Two 2.5 mm² leads of an outdoor current transformer come down a steel tube and must turn through 90° into a breaker's box, by way of a part that keeps salt rain out (IP54) and stops the transformer from turning on its round support. The box wall is 3 mm thick with a 20.3 mm hole, sealed outside by a ring of 20.7 x 28 x 1.5 mm and reached from inside for an M20 x 1.5 nut 10 mm high; from the hole's axis and the wall's outer face, the tube stands vertically 23 mm out, and its M16 x 1.5 end reaches down to 8 mm above the axis. The leads form a bundle about 7.5 mm thick that is sealed with compound at the inner mouth, and 3,000 of these parts are needed a year.

A corner with a thread at each end can be cut from one piece of bar, which needs no mould at 3,000 a year. I saw 55 mm off a 36 x 40 mm aluminium bar and turn the M20 x 1.5 spigot on it. Its flat face is wider than the 28 mm seal, so the seal is pressed all round as long as it sits central on the hole.

The spigot is 16.5 mm long: 1.5 mm of seal, 3 mm of wall and 10 mm of nut leave 2 mm over. A relief near its root lets the thread pull the face home. If this 17.7 mm neck started right at the face, the 20.7 mm seal could drop 1.5 mm, hang 1.3 mm over the rim of the 20.3 mm hole and let rain in. The relief therefore lies between 2.5 and 4.5 mm from the face, and ends as the nut begins. That leaves a plain land 20 mm across, which passes through the seal and 1 mm into the hole, and so keeps the seal within 0.5 mm of the hole's centre. There it hangs at most 0.3 mm over the rim.

A 12 mm bore passes the 7.5 mm bundle with room for compound, and runs 7 mm beyond the tube's axis so that the wires can bend. The tube screws 12 mm deep into the top, with sealing compound. Below its mouth, at least 9 mm of metal surrounds that thread.

Aluminium beside stainless steel corrodes in salt water, so the outside is painted, with the threads masked.

The model, in build123d:

```python
"""CT elbow. Its face lies on its seal at z = 0. The tube enters from +y, and is screwed in with sealing compound."""

from math import copysign, dist, radians, tan
from build123d import *

BOX_W = 220
WALL = BOX_W / 2
BONDED_SEAL = (28, 20.7, 1.5)  # for M20
CT_Y = -133
CT_TUBE_THREAD = (16, 1.5, 16)
ELBOW = (36, 40, 5)
ELBOW_EDGE = 1.5
GLAND = (20, 1.5, 16.5)
GLAND_RELIEF = (-4.5, -2.5)  # from the nut up to a plain land, which centres the seal on the wall's hole
GLAND_BORE = 12
ELBOW_Y = -WALL - BONDED_SEAL[2]
PITCHES = {3: 0.5, 4: 0.7, 5: 0.8, 6: 1, 8: 1.25, 10: 1.5, 12: 1.75}
CUT = Mode.SUBTRACT
ON_FLOOR = (Align.CENTER, Align.CENTER, Align.MIN)


def outline(*points):
    """A closed outline through (u, v) or (u, v, corner radius)."""
    with BuildSketch() as sketch:
        Polygon(*[p[:2] for p in points], align=None)
        for r in sorted({p[2] for p in points if len(p) > 2}):
            fillet([v for v in sketch.vertices() if any(p[2:] == (r,) and dist(p[:2], (v.X, v.Y)) < 0.001 for p in points)], r)
    return sketch.sketch


def spin(*points, mode=Mode.ADD):
    """Revolves an outline of (r, z) about z."""
    revolve(Plane.XZ * outline(*points), Axis.Z, mode=mode)


def rod(d, z0, z1, mode=Mode.ADD):
    with Locations((0, 0, min(z0, z1))):
        Cylinder(d / 2, abs(z1 - z0), align=ON_FLOOR, mode=mode)


def bore(d, z0, z1):
    rod(d, z0, z1, CUT)


def tap_drill(d, pitch=None):
    return round(d - (pitch or PITCHES[d]), 1)


def drilled_hole(d, mouth, floor, point=140):
    """A blind hole along z that ends in the drill's point."""
    tip = floor + copysign(d / 2 / tan(radians(point / 2)), floor - mouth)
    with BuildPart(mode=Mode.PRIVATE) as hole:
        spin((0, mouth), (d / 2, mouth), (d / 2, floor), (0, tip))
    add(hole.part, mode=CUT)


def groove(d, z0, z1):
    spin((d / 2, z0), (d / 2 + 3, z0), (d / 2 + 3, z1), (d / 2, z1), mode=CUT)


out, (d, _, length) = ELBOW_Y - CT_Y, GLAND
with BuildPart() as part:
    rod(d, -length, 0)  # gland M20
    chamfer(part.edges().sort_by(Axis.Z)[0], 1)
    groove(d - 2.3, *GLAND_RELIEF)
    with BuildSketch():
        RectangleRounded(*ELBOW)
    extrude(amount=out + 17)
    chamfer(part.edges().group_by(Axis.Z)[-1], ELBOW_EDGE)
    drilled_hole(GLAND_BORE, -length, out + 7)
    with Locations(Plane((0, 0, out), z_dir=(0, 1, 0))):
        bore(CT_TUBE_THREAD[0], 6, ELBOW[1] / 2)
        bore(tap_drill(*CT_TUBE_THREAD[:2]), 2, 6)

result = part.part
```
